A small air cylinder that works a station lock must swing about 3° on a fixed 8 mm pin, and this piece joins the pin to the cylinder's rear face. That face is 39.5 mm square, with M5 threads 10 mm deep at the corners of a 26 mm square. The pin's axis lies 20 mm behind the face, in a fork whose cheeks are 14.2 mm apart and begin 12 mm behind the face. The cylinder pushes with 295 N, indoors, and 20 pieces are needed a year.

With 295 N on an 8 mm pin and a 14 mm wide tongue, the pressure is 295 / (8 × 14) = 2.6 MPa. Aluminium is ample, so the eye is milled from 6061 in one piece, tumbled and black anodised.

Its base is 39.5 mm square, matching the cylinder, and 10 mm thick. That leaves 2 mm to the fork's cheeks, and a 3° swing brings the base's edge 1 mm closer.

The M5 heads would use up that gap, so they are sunk 5.5 mm. This leaves 4.5 mm under them, and an M5 x 12 screw reaches 7.5 mm into the cylinder.

The tongue, 14 x 16 mm, stands between the four counterbores, which are 16.5 mm apart, and has 0.1 mm a side in the fork. The pin's hole is 8.05 mm, so the eye turns on the pin.

The part in CadQuery (millimetres):

```python
"""Cylinder eye. Origin on the cylinder's rear face; the pin runs along x."""

import cadquery as cq

CYLINDER_E = 39.5
CYLINDER_TG = 26  # fixing holes apart, both ways
EYE_T, EYE_REACH, EYE_W, EYE_H, EYE_SINK, EYE_PIN, EYE_PLAY = 10, 20, 14, 16, 5.5, 8, 0.05
CLEAR = {3: 3.4, 4: 4.5, 5: 5.5, 6: 6.6, 8: 9, 10: 11}
SINK = {5: 9.5, 8: 14, 10: 18}

CYLINDER_CORNERS = [(sx * CYLINDER_TG / 2, sy * CYLINDER_TG / 2) for sx in (-1, 1) for sy in (-1, 1)]

lug = cq.Workplane("XY").box(EYE_W, EYE_H, EYE_REACH + EYE_H / 2, centered=(True, True, False))
pin = (
    cq.Workplane("YZ", origin=(0, 0, EYE_REACH))
    .circle((EYE_PIN + EYE_PLAY) / 2)
    .extrude(EYE_W / 2, both=True)
)

eye = (
    cq.Workplane("XY")
    .rect(CYLINDER_E, CYLINDER_E)
    .extrude(EYE_T)
    .edges("|Z")
    .fillet(4)
    .union(lug)
    .cut(pin)
    .copyWorkplane(cq.Workplane("XY", origin=(0, 0, EYE_T)))
    .pushPoints(CYLINDER_CORNERS)
    .cboreHole(CLEAR[5], SINK[5], EYE_SINK)
)

result = eye
```
